A therapist turns this screw with a 5 mm hex key to set the hip width of a walking exoskeleton, and it must then hold without a lock. The datum is the joint between the hip block and the end of its slide. Outward from there, the block has a 12.1 mm bore, 34 mm long, then 2 mm at 17 mm across, open to the key. Inward, the slide has a recess 17.5 mm across and 4.1 mm deep, then a 9 mm hole into a window that ends 93 mm from the datum. A fixed brass M8 nut, 20 mm long, stands in that window with its centre at 35 mm, and at 83 mm once the hip is fully out. Side loads reach 260 N along the axis. The clinic wipes everything with disinfectant. 160 are needed a year.

The screw must turn in the hip but push it both ways, so a collar 17 mm across and 4 mm thick is trapped in the slide's recess with 0.1 mm of play. It needs no circlip or thrust washer at 260 N.

M8 × 1.25 has a lead angle of about 3°, well under the friction angle of steel on brass, so it locks itself. The price is 38 turns for 48 mm.

The thread runs from 22 to 91 mm inward. That covers the nut at the narrow end and leaves about 17 of its 20 mm engaged at the wide end, while the tip stays 2 mm short of the window's end.

Outward, a 12 mm stem fills the bore as a bearing and brings the socket to the surface. 303 stainless resists most disinfectants and turns freely from bar. The hexagon is broached 5 mm deep over a drilled hole, which gives the chips somewhere to go.

The part in build123d (millimetres):

```python
"""Width screw."""

import math
from functools import cache
from build123d import *

CUT = Mode.SUBTRACT
GAP = 21
PLATE_T = 5
SKIN = GAP + PLATE_T
TENON = 16


def polar(r, angle):
    return r * math.cos(math.radians(angle)), r * math.sin(math.radians(angle))


def outline(*corners):
    """A face from its corners (x, y) or (x, y, radius)."""
    points, edges, ends = [Vector(c[0], c[1]) for c in corners], [], []
    for k, corner in enumerate(corners):
        p, radius = points[k], corner[2] if len(corner) > 2 else 0
        a, b = (points[k - 1] - p).normalized(), (points[(k + 1) % len(points)] - p).normalized()
        half = math.radians(a.get_angle(b)) / 2
        back = radius / math.tan(half)
        ends.append((p + a * back, p + (a + b).normalized() * (radius / math.sin(half) - radius) if radius else None, p + b * back))
    for (start, middle, end), following in zip(ends, ends[1:] + ends[:1]):
        if middle is not None:
            edges.append(Edge.make_three_point_arc(start, middle, end))
        if (following[0] - end).length > 1e-6:
            edges.append(Edge.make_line(end, following[0]))
    face = Face(Wire(edges))
    return face if face.normal_at().Z > 0 else -face


def slab(faces, z0, z1, mode=Mode.ADD, plane=Plane.XY):
    """Extrudes a face, or several, from z0 to z1 over the plane."""
    faces = faces if isinstance(faces, list) else [faces]
    extrude([plane.offset(z0) * f for f in faces], z1 - z0, dir=plane.z_dir, mode=mode)


def spin(profile, places=(Location(),), mode=Mode.ADD):
    """Revolves a profile of (r, z) or (r, z, radius) about the Z of each place."""
    for place in places:
        revolve(place * (Plane.XZ * outline(*profile)), Axis.Z.located(place), mode=mode)


def spot(x, y, z, way=(0, 0, 1)):
    """A place on a face; its Z points out of the face."""
    return Location(Plane((x, y, z), x_dir=(0, 1, 0) if way[0] else (1, 0, 0), z_dir=way))


def bore(wall, places):
    spin([(0, wall[0][1]), *wall] + [(0, wall[-1][1])] * (wall[-1][0] > 0), places, CUT)


def plain(d, depth):
    return [(d / 2, 0), (d / 2, -depth)]


def drilled(d, depth):
    return plain(d, depth) + [(0, -depth - 0.182 * d)]


WIDTH_STEM, WIDTH_THREAD, WIDTH_KEY = 2 * SKIN - TENON, (-91, -22), 5
WIDTH_SCREW = [(0, WIDTH_THREAD[0]), (3.1, WIDTH_THREAD[0]), (4, WIDTH_THREAD[0] + 0.9), (4, -4), (8.5, -4), (8.5, 0), (6, 0), (6, WIDTH_STEM - 0.6), (5.4, WIDTH_STEM), (0, WIDTH_STEM)]


@cache
def make_width_screw():
    with BuildPart() as piece:
        spin(WIDTH_SCREW)
        bore(drilled(WIDTH_KEY + 0.1, 8), [spot(0, 0, WIDTH_STEM)])
        slab(hexagon(WIDTH_KEY), WIDTH_STEM - 5, WIDTH_STEM, CUT)
    return piece.part


def hexagon(across):
    return outline(*(polar(across / math.sqrt(3), 60 * k) for k in range(6)))


result = make_width_screw()
```
